An inductive switch on a moving slide needs a target that tells it when the slide is in the middle of its travel. The switch senses steel up to 8 mm away; its face is 24 mm wide and 12 mm high, stands on the slide's plate and looks sideways. The target hangs from a fixed steel bar whose underside is 32 mm above that plate and whose edge lies 2 mm in front of the switch's face. Screw heads under the bar limit its length to 115 mm on one side of the middle and 55 mm on the other. The slide passes at up to 0.6 m/s, and 40 targets are needed a year.

An inductive switch responds to steel, so a plain piece of S235 flat bar does the job. It is sawn to size and welded under the fixed bar, with no holes and no adjustment.

It is 60 mm long in the direction of travel. At 0.6 m/s the switch then sees it for about 0.1 s, long enough for a controller to notice, and 30 mm each way stays clear of the screw heads.

The 29 mm height brings it down to 3 mm above the slide's plate. It covers the upper 9 mm of the switch's 12 mm face and cannot scrape. The bar is 8 mm thick, which keeps it straight in welding. Set 2 mm in from the bar's edge, it stands 4 mm from the switch, half the sensing distance.

The model, in build123d:

```python
"""Y flag. Drawn upside down, from the middle of its welded end: z = 0 is the fixed bar's underside, +z points down to the slide's plate, and x runs along the travel."""

from collections import namedtuple
from build123d import *

Guide = namedtuple("Guide", "w h waist screw head sink top gap wide long along across deep")  # profile rails and their blocks, ISO 12090
GUIDE_20, GUIDE_25 = Guide(20, 17.5, 14.6, 5, 9.5, 8.5, 30, 4.6, 44, 77.5, 36, 32, 7), Guide(23, 22, 16.6, 6, 11, 9, 40, 5.5, 48, 84, 35, 35, 9)
HEIGHT = 2500
SEAT_T = 10
BEDDING, SHIM = 2, 1  # the epoxy under a rail and the shims on a rail block take up what the weldments are out
X_RAIL_Z = HEIGHT + SEAT_T + BEDDING
TRUCK_Z = X_RAIL_Z + GUIDE_25.top + SHIM
TRUCK_T = 8
GIRDER_Z = TRUCK_Z + TRUCK_T
Y_SEAT_Z = GIRDER_Z - SEAT_T
Y_RAIL_Z = Y_SEAT_Z - BEDDING
SLIDE_Z = Y_RAIL_Z - GUIDE_20.top
FLAG_W = 60
FLAG_T = 8


def block(x, y, z, mode=Mode.ADD):
    """A box between three pairs of coordinates."""
    with Locations((sum(x) / 2, sum(y) / 2, sum(z) / 2)):
        Box(abs(x[1] - x[0]), abs(y[1] - y[0]), abs(z[1] - z[0]), mode=mode)


def both(size):
    return -size / 2, size / 2


height = Y_SEAT_Z - SLIDE_Z - 3

with BuildPart() as part:
    block(both(FLAG_W), both(FLAG_T), (0, height))

result = part.part
```
